This link carries a welding robot's wrist. Datum: where bend axis (y) and roll axis (x, forward) cross.

- **Rear, x = -412:** rotating flange with Ø88 spigot 4 high, eight M5 on Ø130 at ±7° and ±21° from top and bottom, Ø5 dowel at y 55.
- **Bend reducer:** Ø56 body, Ø72 flange seated at y 45, eight M3 on Ø64.
- **Opposite:** bearing cap, Ø66 spigot, Ø82 flange seated at y -50, four M3 on Ø74.
- **Bend motor:** 60 square, axis x -190, y 46 to -70, on a 112 x 62 plate with M4 on 94 x 44 about x -193.
- **Side covers, y ±60:** M4 at (-269, ±33), (-123, ±40), (-47, ±40).
- **Leads:** M5 clamp and earth screws at x -289; M4 clips at (-60, 24), (-124, ±25), near side.
- **Bend zero:** Ø4 gauge pin through the reducer's cheek into the wrist, at (-40, 24).

The wrist, 80 wide, swings ±130° and reaches 99 behind the axis. Leads pass through the rear. Hard stop: 220 N m bending, 96 N m twist. Weld-shop dust. 300 a year.

The part is a hollow neck, a motor room and a fork in one piece, so the two bend bearings stay in line. Sand-cast A356 on two cores, heat-treated, gives that shape at 300 a year with little weight far out on the arm.

The neck is 98 mm across with an 83 mm bore for the leads. Its section modulus is about 44,900 mm³, so 220 N m gives 5 MPa there.

The fork is 84 mm wide, 2 mm clear of the wrist on each side, and its root lies 111 mm behind the axis, 12 mm clear at full bend. The motor room opens to both sides, so motor and belt go in from one and plugs from the other. A rim round each opening, 8.6 mm wide at the joint, carries the covers.

Reducer and cap seats are bored from the two sides. The rear flange has a pilot bore for centring and a slot for the dowel, which only has to clock it.

CAD program (CadQuery, mm):

```python
"""Forearm. The origin lies on the roll axis, 635 behind the brief's datum: x here is the brief's x + 635."""

import math
import cadquery as cq

WAYS = {"+X": (1, 0, 0), "-X": (-1, 0, 0), "+Y": (0, 1, 0), "-Y": (0, -1, 0), "+Z": (0, 0, 1), "-Z": (0, 0, -1)}
DRILL_POINT = 140
DRAFT = 1.5
CENTRE = [(0, 0)]


def face(way, x=0, y=0, z=0):
    """The plane through a point that looks along one of the axes."""
    return cq.Plane((x, y, z), (0, 1, 0) if way[1] == "X" else (1, 0, 0), WAYS[way])


def polar(radius, angle):
    return radius * math.cos(math.radians(angle)), radius * math.sin(math.radians(angle))


def ring(circle, count, start=0):
    return [polar(circle / 2, start + 360 * k / count) for k in range(count)]


def grid(w, h):
    return [(-w / 2, -h / 2), (w / 2, -h / 2), (w / 2, h / 2), (-w / 2, h / 2)]


def pocket(plane, w, h, r, height):
    """A block of w by h with corners r, rising by height from its floor."""
    return cq.Workplane(plane).placeSketch(cq.Sketch().rect(w, h).vertices().fillet(r)).extrude(height)


def rod(plane, d, height, at=CENTRE):
    """Like cylinders that rise from a plane, or go down from it if height is negative."""
    return cq.Workplane(plane).pushPoints(at).circle(d / 2).extrude(height)


def turned(plane, profile, at=CENTRE):
    """Like round pieces about the plane's normal, from a half section of (radius, height)."""
    piece = cq.Workplane("XZ").polyline(profile).close().revolve(360, (0, 0), (0, 1)).val()
    return cq.Workplane(plane).pushPoints(at).eachpoint(lambda place: piece.moved(place), True)


def bore(plane, d, height, lead):
    """A bore that rises from its floor to a lead-in chamfer."""
    r = d / 2
    return turned(plane, [(0, 0), (r, 0), (r, height - lead), (r + lead, height), (0, height)])


def corners(points):
    """The corner circles of an anticlockwise polygon of (u, v, radius)."""
    circles = []
    for k, (u, v, r) in enumerate(points):
        here = cq.Vector(u, v)
        come = (here - cq.Vector(*points[k - 1][:2])).normalized()
        go = (cq.Vector(*points[(k + 1) % len(points)][:2]) - here).normalized()
        radius = r if come.cross(go).z > 0 else -r
        share = radius / (1 + come.dot(go))
        circles.append((u - (come.y + go.y) * share, v + (come.x + go.x) * share, radius))
    return circles


def tangents(circles):
    """Ends of the straight lines that join circles (u, v, radius) anticlockwise; a negative radius is a hollow curve."""
    lines = []
    for (u0, v0, r0), (u1, v1, r1) in zip(circles, circles[1:] + circles[:1]):
        out = math.atan2(v1 - v0, u1 - u0) - math.acos((r0 - r1) / math.hypot(u1 - u0, v1 - v0))
        lines.append(((u0 + r0 * math.cos(out), v0 + r0 * math.sin(out)), (u1 + r1 * math.cos(out), v1 + r1 * math.sin(out))))
    return lines


def chain(plane, circles, wall=0):
    """The outline that runs smoothly round the circles, moved in by wall."""
    circles = [(u, v, r - wall) for u, v, r in circles]
    lines = tangents(circles)
    outline = cq.Workplane(plane).moveTo(*lines[0][0])
    for (_, _, r), (_, b), (c, _) in zip(circles[1:] + circles[:1], lines, lines[1:] + lines[:1]):
        outline = outline.lineTo(*b)
        if r:
            outline = outline.tangentArcPoint(c, relative=False)
    return outline.close()


def barrel(plane, profile):
    """A round cast body about the plane's y axis, from a half section of (radius, height, corner radius)."""
    return chain(plane, corners([(*p, 0)[:3] for p in profile])).revolve(360, (0, 0), (0, 1))


FOREARM_LENGTH = 635  # axis 3 to the wrist centre
STOCK = 3  # machining stock on castings
BLEND = 6
LEAD = 0.5  # lead-in chamfer
DOWEL_FLOAT = 1  # a dowel's slot is this much longer than wide
ZERO_PIN = 4
ROLL_DOWEL = (5, 14)
EARTH_SEAT = 14
BEND_BODY, BEND_FLANGE, BEND_FRONT, BEND_CASE_AT = 56, 72, 14, ring(64, 8, 22.5)  # size 17
ROLL_X = 197  # output face of axis 4
ROLL_FLANGE_R = 72
ROLL_FLANGE_T = 26
NECK_PILOT = 88
NECK_AT, NECK_DOWEL_AT = [polar(65, side + step) for side in (90, 270) for step in (-21, -7, 7, 21)], (55, 0)  # a driver passes over and under the forearm
NECK_X, NECK_FLANGE_T, NECK_R, NECK_BORE = ROLL_X + ROLL_FLANGE_T, 11, 49, 83
FOREARM_R, FOREARM_HALF, FOREARM_RIM = 55, 60, 10
FOREARM_OUTLINE = [(334, 0, 34), (388, -12, FOREARM_R - 12), (FOREARM_LENGTH, 0, FOREARM_R), (388, 12, FOREARM_R - 12)]
FORK_X, FORK_HALF, CHEEK_Y = 524, 42, 50
BEND_Y = 31  # output face of axis 5
BELT_CENTRES = 190
MOTOR_X = FOREARM_LENGTH - BELT_CENTRES
MOTOR_PLATE, MOTOR_PLATE_SHIFT, MOTOR_PLATE_AT = (112, 62), -3, grid(94, 44)
MOTOR_PLATE_FACE = face("+Y", MOTOR_X + MOTOR_PLATE_SHIFT, 46)
FORK_CAP_D = 66
FORK_CAP_FLANGE = 82
FORK_CAP_AT = ring(74, 4, 45)
FORK_CAP_FACE = face("-Y", FOREARM_LENGTH, -CHEEK_Y)
SIDE_COVER_AT = [(x, side * z) for x, z in ((366, 33), (512, 40), (588, 40)) for side in (-1, 1)]
RECESS_Y = CHEEK_Y + 2  # the floors under the side covers
NECK_CLAMP_Y = 40
WRIST_CLIP_AT = [(575, 24), (511, -25), (511, 25)]
ZERO_X, ZERO_Z = -40, 24  # from axis 5

# the cast skin: a body drafted both ways from its parting, and a round neck with its flange
rear, front = NECK_X - STOCK, NECK_X + NECK_FLANGE_T + 1.5
neck = barrel(
    "ZX",
    [
        (0, rear - 6),
        (ROLL_FLANGE_R, rear + 0.5),
        (ROLL_FLANGE_R, front, 2),
        (NECK_R, front + 2.2, 3),
        (NECK_R, 296, 400),
        (53, 372, 100),
        (50, 420),
        (0, 420),
    ],
)
skin = (
    chain(face("-Y"), FOREARM_OUTLINE)
    .extrude(FOREARM_HALF + STOCK, taper=DRAFT)
    .union(chain(face("+Y"), FOREARM_OUTLINE).extrude(FOREARM_HALF + STOCK, taper=DRAFT))
    .union(neck)
)
# the curve where the neck runs into the body
skin = (
    skin.edges()
    .filter(lambda e: e.geomType() not in ("LINE", "CIRCLE") and abs(e.Center().y) < 56)
    .fillet(2 * BLEND)
)

# recesses under the side covers, round the screw bosses
recess = (
    chain(face("-Y", y=66), FOREARM_OUTLINE, FOREARM_RIM)
    .extrude(66 - RECESS_Y, taper=2)
    .faces("<Y")
    .edges()
    .fillet(3)
    .cut(turned(face("+Y", y=45), [(0, 0), (7.5, 0), (6.5, 25), (0, 25)], SIDE_COVER_AT))
)
skin = skin.cut(recess).cut(recess.mirror("XZ"))

# the neck's bore and the motor room, with a window to each side
forearm_room = (
    rod(face("+X", 200), NECK_BORE, 190)
    .cut(rod(face("+Y", 346, NECK_CLAMP_Y), 16, 5))
    .union(pocket(face("-Y", (FORK_X - 8 + 372) / 2, 36), FORK_X - 8 - 372, 94, 12, 36 + FORK_HALF + 2))
    .union(pocket(face("-Y", 435, -30), 136, 62, 16, 28))
    .union(pocket(face("+Y", MOTOR_X - 4, 30), 76, 63, 5, 28))
)

# the gap of the fork, less the boss that carries the bend unit
fork_room = (
    pocket(face("+Z", FORK_X + 90, 0, -62), 180, 2 * FORK_HALF, 12, 124)
    .cut(barrel(face("+Z", FOREARM_LENGTH), [(0, BEND_Y + 4), (40, BEND_Y + 4, 2), (41, 50), (0, 50)]))
    .union(rod(face("+Y", FOREARM_LENGTH), BEND_BODY - 2 * STOCK, 58))
    .union(rod(face("+Y", FOREARM_LENGTH, -58), FORK_CAP_D - 2 * STOCK, 30))
)

forearm = skin.cut(forearm_room).cut(fork_room)

# cover faces and cover screws, M4; threads are drawn at their major diameter
core, drilled = 3.3 / 2, 11 + 2.5 * 0.7
tip = drilled + core / math.tan(math.radians(DRILL_POINT / 2))
cover_screw = [(0, 0), (2, 0), (2, -11), (core, -11), (core, -drilled), (0, -tip)]
for way, side in (("+Y", 1), ("-Y", -1)):
    forearm = forearm.cut(pocket(face(way, 495, side * FOREARM_HALF), 410, 130, 25, STOCK))
    forearm = forearm.cut(turned(face(way, 0, side * FOREARM_HALF), cover_screw, SIDE_COVER_AT))

# bend unit: seat, pilot and screws
bend_seat = face("+Y", FOREARM_LENGTH, BEND_Y + BEND_FRONT)
forearm = (
    forearm.cut(rod(bend_seat, BEND_FLANGE + 2, 8))
    .cut(bore(face("+Y", FOREARM_LENGTH, BEND_Y + 3), BEND_BODY, BEND_FRONT - 3, LEAD))
    .cut(rod(bend_seat, 3, -10, BEND_CASE_AT))
)

# motor plate: seat and screws
forearm = forearm.cut(pocket(MOTOR_PLATE_FACE, MOTOR_PLATE[0] + 6, MOTOR_PLATE[1] + 2, 10, 7)).cut(
    rod(MOTOR_PLATE_FACE, 4, -10, MOTOR_PLATE_AT)
)

# fork cap: seat, bore and screws
forearm = (
    forearm.cut(rod(FORK_CAP_FACE, FORK_CAP_FLANGE + 2, STOCK))
    .cut(bore(face("-Y", FOREARM_LENGTH, 1 - FORK_HALF), FORK_CAP_D, CHEEK_Y - FORK_HALF + 1, LEAD))
    .cut(rod(FORK_CAP_FACE, 3, FORK_HALF - CHEEK_Y, FORK_CAP_AT))
)

# neck flange: face, pilot, screws and dowel slot
dowel_depth = ROLL_DOWEL[1] / 2 + 0.5
forearm = (
    forearm.cut(rod(face("-X", NECK_X), 156, 6))
    .cut(bore(face("-X", NECK_X + 5), NECK_PILOT, 5, LEAD))
    .cut(rod(face("-X", NECK_X), 5.5, -NECK_FLANGE_T, NECK_AT))
    .cut(
        cq.Workplane(face("-X", NECK_X))
        .center(*NECK_DOWEL_AT)
        .slot2D(ROLL_DOWEL[0] + DOWEL_FLOAT, ROLL_DOWEL[0])
        .extrude(-dowel_depth)
    )
)

# lead clamp, earth under the near cover, lead and socket clips, zero pin
forearm = (
    forearm.cut(rod(face("+Y", 346, RECESS_Y), 5.5, NECK_CLAMP_Y - RECESS_Y))
    .cut(rod(face("-Y", 346, 1.5 - RECESS_Y), EARTH_SEAT, 1.5))
    .cut(rod(face("-Y", 346, 1.5 - RECESS_Y), 5, -10))
    .cut(rod(face("-Y", y=-RECESS_Y), 4, FORK_HALF - RECESS_Y, WRIST_CLIP_AT))
    .cut(rod(face("+Y", FOREARM_LENGTH + ZERO_X, RECESS_Y, ZERO_Z), ZERO_PIN, FORK_HALF - RECESS_Y))
)

# screw face behind the flange: it runs out in the neck's fillet, and leaves no square step
forearm = forearm.cut(
    cq.Workplane(face("+X", NECK_X + NECK_FLANGE_T)).circle(80).circle(NECK_R + 1).extrude(5)
)

result = forearm
```
